This lower hull half of a 37 g quadcopter, 200,000 a year, must survive a 1 m fall; with x left, y aft, z up from the floor, the upper half meets it at z 17.8. Four 6 mm wide arms, open at 34.5° to x, fold 120° inward about x ±23.5, y ±25.4: each has a 3.35 mm bore, rests at z 13.5, is held open by its sprung tooth of 5.2 mm free radius, and lets a 1.4 mm screw with a 2.7 mm head through from below into the upper half's post, which ends at z 16.6. Two 0.5 mm motor leads run from each arm through its hinge and up to the circuit board. A battery 22.4 mm wide, z 9.5 to 19.2, slides in from the tail and latches downward at y 29; a circuit board at z 21 has 1.6 mm holes at (±3.5, -27) for screws and (±10.4, 12.5) for location, and the nose needs a 5.2 mm port at z 14.4, lamp openings at x ±8.8, z 15.4, and cooling air.

So many fittings in one light piece call for injection moulding, in ABS with 0.9 mm walls. It parts at the seam; only the nose ports and the six cooling slots in each flank need slides.

Each hinge is a 12 mm round lug. Inside it a 5 mm collar carries the arm and a 3.2 mm half post locates it before the hull is closed. The screw head sinks into a counterbore 1.8 mm deep. Round the post runs a bore of 4.8 mm radius, which pushes the arm's tooth in by 0.4 mm. A 45° ramp at the open end turns that force into a push against the stop, and a hollow 0.2 mm deep receives the tooth when folded.

Two guides on each flank leave the battery about 0.2 mm a side, and four lips hold it down. The same fittings carry the board's rests and pegs. The floor is open under the battery over 19.4 x 45.5 mm, which saves about 0.8 g.

The part in build123d (millimetres):

```python
"""Lower shell."""

import functools
import math
from build123d import *

WALL = 0.9
DRAFT = 1.0
RIB_DRAFT = 0.6
HINGE_X, HINGE_Y = 23.5, 25.4
ARM_ANGLE = 34.5
FOLD = 120
NOSE_Y, TAIL_Y = -37.4, 31.2
SEAM_Z = 17.8
CHINE_Z, CHINE_IN = 13.4, 0.35
BELLY_Z = 8.5
BELT_LEAN = 5.5
STATIONS = [
    (-38, 9.3, 11.5, (10.3, 18.6), (9.2, 19.9), (4.6, 21.6)),
    (-28, 11.6, 13.8, (12.5, 21.8), (11.1, 24.6), (6.5, 27.0)),
    (-18, 12.8, 15.7, (14.3, 23.4), (12.7, 28.1), (8.2, 30.2)),
    (-8, 13.3, 17.1, (15.6, 24.5), (13.6, 30.1), (9.5, 31.7)),
    (2, 13.5, 18.0, (16.4, 25.4), (14.2, 30.8), (10.5, 32.2)),
    (12, 13.5, 18.4, (16.8, 25.9), (14.3, 30.6), (11.1, 32.1)),
    (22, 13.3, 18.4, (16.7, 25.6), (14.1, 29.5), (11.5, 31.4)),
    (32, 12.8, 18.1, (16.2, 24.5), (13.7, 27.3), (11.6, 30.0)),
]
LEDGE_NOSE = [(-38, 20.9), (-36.2, 21.1)]
LEDGE_RUN = [(-31.4, 22.3), (-23, 22.7), (-10, 24.4), (0, 25.5), (12, 26.4)]
LEDGE_TAIL = [(16.5, 22.2), (20, 22.2), (27.5, 26.3), (30.1, 27.3)]
RIM_Z = 29.3
NOSE_CORNER, TAIL_CORNER = (5.6, NOSE_Y, SEAM_Z), (14.9, TAIL_Y, SEAM_Z)
CHEEK_BEARING, HAUNCH_BEARING = -52, 18
NOSE_LEAN = 15
RIM_CHAMFER = ((11.3, TAIL_Y, RIM_Z), 0, 50)
BELT_FACETS = [(NOSE_CORNER, -90, 3), (NOSE_CORNER, CHEEK_BEARING, 3), (TAIL_CORNER, HAUNCH_BEARING, 10), (TAIL_CORNER, 90, DRAFT), RIM_CHAMFER]
TUB_FACETS = [(NOSE_CORNER, -90, -NOSE_LEAN), (NOSE_CORNER, CHEEK_BEARING, -13), (TAIL_CORNER, HAUNCH_BEARING, -3), (TAIL_CORNER, 90, -DRAFT),
              ((0, -35.6, 11.0), -90, -68), ((5.0, -36.5, 13.3), CHEEK_BEARING, -50)]  # the chin
GILLS, GILL_PITCH, GILL_Y, GILL_Z = 6, 3.0, -0.5, 15.4
GILL_W, GILL_H, GILL_SLANT, GILL_X = 1.3, 2.8, 1.4, 15.2
LAMP_SLOT_X, LAMP_SLOT_Z, LAMP_SLOT_W, LAMP_SLOT_H = 8.8, 15.4, 4.4, 1.3
CHEEK_W, CHEEK_H, CHEEK_DEPTH = 5.8, 3.0, 0.25  # the sunk panel round each lamp slot
LENS_D = 5.2
LENS_Z = 14.4
PORT_Y = -30.0
LUG_R, NECK_W, NECK_L = 6.0, 9.6, 16.0
LUG_BOTTOM = 10.8
LUG_EDGE = 0.3
TRACK_R, TRACK_WALL, TRACK_START, TRACK_END = 4.8, 1.0, -115, -170
EASE_R, EASE_DEPTH, EASE_ANGLE = 4.65, 5.0, -35  # the shallow hollow in which the folded arm's tooth rests
POST_D = 3.2
POST_SPLIT_Z = 16.6
COLLAR_D, COLLAR_Z = 5.0, 13.5
TOOTH_ANGLE = -163
TOOTH_TIP = 5.2
TOOTH_TOP = 16.8
TOOTH_FLANK = 45
TOOTH_PRELOAD = 0.4
PILOT_D, CLEAR_D, COUNTERBORE_D, COUNTERBORE_H = 1.1, 1.6, 3.1, 1.8
BEAM_W = 6.0
POD_SEAM_Z = 14.0
CASE_W = 22.4
CASE_SPLIT = 18.3
CASE_TOP = CASE_SPLIT + WALL
TONGUE_W = 13.0
LATCH_Y = 29.0
LATCH_L = 2.8
LATCH_PLAY = 0.3
BAY_PLAY, GUIDE_T, GUIDE_END = 0.2, 1.1, 23.0
BAY_X, BAY_TOP = CASE_W / 2 + BAY_PLAY, CASE_TOP + BAY_PLAY
LIP_Y, LIP_L, LIP_X, LIP_RAMP = 12.5, 4.0, 9.6, 0.8
CLIP_Y, CLIP_L, CLIP_SLOT, CLIP_Z, CLIP_TOP = 19.0, 3.2, 1.0, 21.4, 22.8
BELLY_WINDOW_W, BELLY_WINDOW_Y, BELLY_WINDOW_R = 19.4, (-23.5, 22.0), 3.0
BOARD_T, BOARD_Z = 0.8, 21.0
BOARD_SCREW_X, BOARD_SCREW_Y, BOSS_D = 3.5, -27.0, 3.0
PEG_X, PEG_Y, PEG_D = 10.4, LIP_Y, 1.3


def polar(r, angle):
    return r * math.cos(math.radians(angle)), r * math.sin(math.radians(angle))


def both_sides(half):
    """A closed outline from its +x half."""
    return [*half, *((-x, v) for x, v in reversed(half))]


def inset(half, by):
    """The +x half of a convex section, listed from the bottom up, moved inward."""
    ring, out = [Vector(*p) for p in both_sides(half)], []
    for k in range(len(half)):
        a, b = ((q - p).normalized() for p, q in ((ring[k - 1], ring[k]), (ring[k], ring[k + 1])))
        p = ring[k] + Vector(-a.Y - b.Y, a.X + b.X) * (by / (1 + a.dot(b)))
        out.append((p.X, p.Y))
    return out


def hull(sections):
    """A smooth loft along y through (y, half section)."""
    return Solid.make_loft([Wire.make_polygon([(x, y, z) for x, z in both_sides(half)]) for y, half in sections])


def faceted(solid, facets, by=0.0):
    """Cuts each facet, and its mirror image, off the solid, `by` further in."""
    for (x, y, z), bearing, rise in facets:
        nx, ny = polar(math.cos(math.radians(rise)), bearing)
        for side in (1, -1) if abs(bearing) != 90 else (1,):
            normal = Vector(side * nx, ny, math.sin(math.radians(rise)))
            solid = solid.split(Plane(Vector(side * x, y, z) - normal * by, z_dir=normal), keep=Keep.BOTTOM)
    return solid


def between(solid, z0, z1):
    return solid.split(Plane.XY.offset(z0), keep=Keep.TOP).split(Plane.XY.offset(z1), keep=Keep.BOTTOM)


def pin(d, z0, z1, at=(0, 0), draft=RIB_DRAFT):
    """A round boss or core pin of diameter d at z0, which narrows toward z1."""
    base, h = Plane((*at, z0), z_dir=(0, 0, z1 - z0)), abs(z1 - z0)
    return Solid.make_cone(d / 2, d / 2 - h * math.tan(math.radians(draft)), h, base) if draft else Solid.make_cylinder(d / 2, h, base)


def rib(x0, x1, y0, y1, z0, z1, draft=RIB_DRAFT):
    """A block with that outline at z0, which narrows toward z1."""
    lean = abs(z1 - z0) * math.tan(math.radians(draft))
    (x0, x1), (y0, y1) = sorted((x0, x1)), sorted((y0, y1))
    return Solid.make_loft([Wire.make_polygon([(x0 + e, y0 + e, z), (x1 - e, y0 + e, z), (x1 - e, y1 - e, z), (x0 + e, y1 - e, z)]) for z, e in ((z0, 0), (z1, lean))], ruled=True)


def sector(r0, r1, a0, a1, z0, z1, draft=RIB_DRAFT):
    """A curved wall between two radii and two angles, which narrows from z0 toward z1."""
    lean = abs(z1 - z0) * math.tan(math.radians(draft))
    rims = []
    for z, e in ((z0, 0), (z1, lean)):
        turn = math.degrees(e / r1) * math.copysign(1, a1 - a0)
        inner, outer = ([(*polar(r, a), z) for a in (a0 + turn, (a0 + a1) / 2, a1 - turn)] for r in (r0 + e, r1 - e))
        rims.append(Wire([Edge.make_three_point_arc(*inner), Edge.make_line(inner[2], outer[2]), Edge.make_three_point_arc(*outer[::-1]), Edge.make_line(outer[0], inner[0])]))
    return Solid.make_loft(rims, ruled=True)


def at_hinges(solid):
    """Four copies of what is drawn about one hinge, the open arm along +x and the fold toward +y."""
    front = solid.moved(Location((HINGE_X, -HINGE_Y, 0), (0, 0, -ARM_ANGLE)))
    return [each for one in (front, front.mirror(Plane.XZ)) for each in (one, one.mirror(Plane.YZ))]


@functools.cache
def belt(by=0.0):
    lean = lambda z: (z - SEAM_Z) * math.tan(math.radians(BELT_LEAN)) + by * 1.02
    flanks = hull([(y, [(seam - lean(z), z) for z in (14, 31)]) for y, _, seam, *_ in STATIONS])
    with BuildPart() as side:
        with BuildSketch(Plane.YZ):
            with BuildLine():
                nose, run, tail = ([(y, z - by * 1.1) for y, z in part] for part in (LEDGE_NOSE, LEDGE_RUN, LEDGE_TAIL))
                run[-1], tail[0] = ((y - by * 0.4, z) for y, z in (run[-1], tail[0]))
                rim = [(34, tail[-1][1])] if by else [(tail[-1][0], RIM_Z), (34, RIM_Z - 0.4)]
                Polyline((nose[0][0], 15), *nose, run[0])
                Spline(*run)
                Polyline(run[-1], *tail, *rim, (34, 15), (nose[0][0], 15))
            make_face()
        extrude(amount=25, both=True)
    return (faceted(flanks, BELT_FACETS, by) & side.part).solid()


@functools.cache
def tub(by=0.0):
    top = SEAM_Z + 2
    sections = [(y, inset([(belly, BELLY_Z), (seam - CHINE_IN, CHINE_Z), (seam + CHINE_IN * (top + by - SEAM_Z) / (SEAM_Z - CHINE_Z), top + by)], by)) for y, belly, seam, *_ in STATIONS]
    return faceted(hull(sections), TUB_FACETS, by)


@functools.cache
def lug(face_z, by=0.0, bore=None):
    """Half of a fork, from the seam to its flat face: a round end on a straight neck."""
    way = math.copysign(1, face_z - SEAM_Z)
    with BuildPart() as half:
        with BuildSketch(Plane.XY.offset(SEAM_Z - way * by)):
            Circle(bore or LUG_R - by)
            Rectangle(NECK_L + by, NECK_W - 2 * by, align=(Align.MAX, Align.CENTER))
        extrude(amount=face_z - SEAM_Z, taper=RIB_DRAFT)
        if not by:
            fillet(half.faces().sort_by(Axis.Z)[-1 if way > 0 else 0].edges(), LUG_EDGE)
    return half.part


@functools.cache
def arm_sweep(face_z):
    """The gap in a fork's skirt; its two ends stop the open and the folded arm."""
    way, rims = math.copysign(1, face_z - SEAM_Z), []
    for z in (face_z - way * WALL, SEAM_Z - way):
        half = BEAM_W / 2 + (abs(z - face_z) - (POD_SEAM_Z - LUG_BOTTOM if way < 0 else 0)) * math.tan(math.radians(RIB_DRAFT))
        folded = Vector(*polar(half, FOLD + 90))
        corners = [(0, -half), (8, -half), (8, 8), tuple(folded + Vector(*polar(7.5, FOLD)))[:2], tuple(folded)[:2]]
        rims.append(Wire.make_polygon([(*p, z) for p in corners]))
    return Solid.make_loft(rims, ruled=True)


@functools.cache
def lower_room(by=WALL):
    with BuildPart() as room:
        add(tub(by))
        add(at_hinges(lug(LUG_BOTTOM, by, TRACK_R - 0.2)))
    return room.part


def bay_mouth(z0, z1, half=BAY_X):
    return rib(-half, half, TAIL_Y - 3, TAIL_Y + 1, z0, z1, -RIB_DRAFT)


def post(root_z):
    """One half of a pivot post, with a lead-in at its end."""
    with BuildPart() as half:
        add(pin(POST_D, root_z, POST_SPLIT_Z))
        chamfer(half.edges().filter_by_position(Axis.Z, POST_SPLIT_Z, POST_SPLIT_Z), 0.25)
    return half.part


def gills(side):
    with BuildPart() as slots:
        with BuildSketch(Plane.YZ.offset(side * GILL_X)):
            with Locations((GILL_Y, GILL_Z)), GridLocations(GILL_PITCH, 0, GILLS, 1):
                Polygon(*((a * GILL_W / 2 + b * GILL_SLANT / 2, b * GILL_H / 2) for a, b in ((-1, -1), (1, -1), (1, 1), (-1, 1))), align=None)
        extrude(amount=side * 4)
    return slots.part


def nose_ports():
    with BuildPart() as ports:
        with BuildSketch(Plane.XZ.offset(-PORT_Y)):
            with Locations((0, LENS_Z)):
                Circle(LENS_D / 2)
            with Locations((LAMP_SLOT_X, LAMP_SLOT_Z), (-LAMP_SLOT_X, LAMP_SLOT_Z)):
                RectangleRounded(LAMP_SLOT_W, LAMP_SLOT_H, 0.4)
        extrude(amount=9)
    return ports.part


def cheek_panels():
    with BuildPart() as panels:
        with BuildSketch(Plane.XZ.offset(-PORT_Y)):
            with Locations((LAMP_SLOT_X, LAMP_SLOT_Z), (-LAMP_SLOT_X, LAMP_SLOT_Z)):
                RectangleRounded(CHEEK_W, CHEEK_H, 0.4)
        extrude(amount=9)
        add(faceted(tub(), TUB_FACETS[1:2], CHEEK_DEPTH), mode=Mode.SUBTRACT)
    return panels.part


def belly_window(z0, z1):
    """The belly is open under the battery's closed floor, which slides on its two edges."""
    front, rear = BELLY_WINDOW_Y
    with BuildPart() as window:
        with BuildSketch(Plane.XY.offset(z0)):
            with Locations((0, (front + rear) / 2)):
                RectangleRounded(BELLY_WINDOW_W, rear - front, BELLY_WINDOW_R)
        extrude(amount=z1 - z0)
    return window.part


def lip_windows():
    """Notches in the belly's edge: the steel that forms the bay's lips and their ramps passes through them."""
    windows = []
    for side in (1, -1):
        for y in (LIP_Y, -LIP_Y):
            steel = rib(side * (LIP_X - 0.15), side * (BAY_X + 0.14), y - LIP_L / 2 - 0.15, y + LIP_L / 2 + 0.15, BELLY_Z - 1, BAY_TOP + LIP_RAMP)
            ramp = Plane((0, y, BAY_TOP), z_dir=(0, -LIP_RAMP, LIP_L / 2))
            windows.append(between(steel, 0, BAY_TOP) + steel.split(ramp, keep=Keep.BOTTOM))
    return windows


def fork_room(grow=0.0):
    """The gap for the arm, and the detent's way: one bore through skirt and track, a hollow at its folded end and a ramp at its open one."""
    top, floor = SEAM_Z + 0.2, LUG_BOTTOM + WALL - grow
    ramp = rib(-1.5, grow, -1.5, 1.5, top, floor).moved(Location((*polar(TOOTH_TIP - TOOTH_PRELOAD, TOOTH_ANGLE), 0), (0, 0, TOOTH_ANGLE + TOOTH_FLANK)))
    return arm_sweep(LUG_BOTTOM).fuse(pin(2 * (TRACK_R + grow), top, floor), pin(2 * (EASE_R + grow), top, floor, polar(EASE_DEPTH - EASE_R, EASE_ANGLE)), ramp)


def screw_seat(grow=0.0):
    """The counterbore under a fork, and the way up through its post."""
    seat = LUG_BOTTOM + COUNTERBORE_H
    return pin(COUNTERBORE_D + 2 * grow, LUG_BOTTOM - 1, seat + grow, draft=DRAFT) + pin(CLEAR_D + 2 * grow, seat, POST_SPLIT_Z)


def bay_fittings():
    """One side of the battery bay: two guides, which also fence the motor leads off, and the flight board's rests, peg and screw boss."""
    floor, root = BELLY_Z + WALL - 0.2, BAY_X - 0.1
    with BuildPart() as fittings:
        # a guide rises to a fork that holds a motor's two leads
        with BuildSketch(Plane.YZ.offset(root)):
            start, near, far, slot = LIP_Y - LIP_L / 2, CLIP_Y - CLIP_L / 2, CLIP_Y + CLIP_L / 2, CLIP_SLOT / 2
            Polygon((start, floor), (GUIDE_END, floor), (GUIDE_END - 0.1, CHINE_Z + 1), (far + 0.4, BAY_TOP), (far, CLIP_TOP), (CLIP_Y + slot + 0.1, CLIP_TOP), (CLIP_Y + slot, CLIP_Z),
                    (CLIP_Y - slot, CLIP_Z), (CLIP_Y - slot - 0.1, CLIP_TOP), (near, CLIP_TOP), (near - 0.4, BAY_TOP), (start + 0.11, BAY_TOP), align=None)
            mirror(about=Plane.YZ)
        extrude(amount=GUIDE_T)
        add(rib(root, root + GUIDE_T, -30, 30, floor, CLIP_TOP, 0.55), mode=Mode.INTERSECT)
        for end in (1, -1):
            add(rib(LIP_X, BAY_X + WALL - 0.02, end * (start + 0.12), end * (LIP_Y + LIP_L / 2 - 0.1), BAY_TOP, BOARD_Z))
            # a rib ties the guide to the flank, and stands up inside the upper shell to locate it
            tie = rib(BAY_X + 0.5, 19, end * LIP_Y - GUIDE_T / 2, end * LIP_Y + GUIDE_T / 2, floor, BAY_TOP - 0.4)
            if end > 0:  # where the hull is wide, it is cut down between the two
                tie -= rib(BAY_X + 1.4, BAY_X + 4.6, 0, GUIDE_END, BAY_TOP, CHINE_Z)
            add([(tie & tub(WALL / 2)).split(Plane.XY.offset(SEAM_Z - 0.05), keep=Keep.BOTTOM), tie & between(belt(WALL + 0.08), SEAM_Z - 0.05, 30)])
        add(pin(PEG_D, BOARD_Z, BOARD_Z + BOARD_T + 0.5, (PEG_X, PEG_Y), 3))
        add(pin(BOSS_D + 0.1, floor, BOARD_Z, (BOARD_SCREW_X, BOARD_SCREW_Y)))
        add(pin(PILOT_D, BOARD_Z, BOARD_Z - 6, (BOARD_SCREW_X, BOARD_SCREW_Y), 0), mode=Mode.SUBTRACT)
    return fittings.part


floor, fork_floor = BELLY_Z + WALL, LUG_BOTTOM + WALL - 0.2
with BuildPart() as shell:
    add([between(tub(), 0, SEAM_Z), *at_hinges(lug(LUG_BOTTOM))])
    add(lower_room(), mode=Mode.SUBTRACT)
    # in each fork the detent's track runs on from the skirt
    track, bay = sector(TRACK_R - 0.3, TRACK_R + TRACK_WALL, TRACK_START, TRACK_END, fork_floor, TOOTH_TOP + 0.3), bay_fittings()
    add([*at_hinges(track), bay, bay.mirror(Plane.YZ)])
    add(at_hinges(fork_room()), mode=Mode.SUBTRACT)
    # a collar carries each arm, and a post locates it as soon as it is put on
    add(at_hinges(pin(COLLAR_D, fork_floor, COLLAR_Z) + post(COLLAR_Z)))
    # screw seats, the bay's mouth, gills, ports, and the window in which the battery's latch catches
    latch_window = rib(-TONGUE_W / 2 - 0.3, TONGUE_W / 2 + 0.3, LATCH_Y - LATCH_L - 0.4, LATCH_Y + LATCH_PLAY, BELLY_Z - 1, floor + 0.5, 0)
    add([*at_hinges(screw_seat()), bay_mouth(floor, SEAM_Z + 1), gills(1), gills(-1), nose_ports(), cheek_panels(), *lip_windows(),
         belly_window(BELLY_Z - 1, floor + 0.5), latch_window], mode=Mode.SUBTRACT)

result = shell.part
```
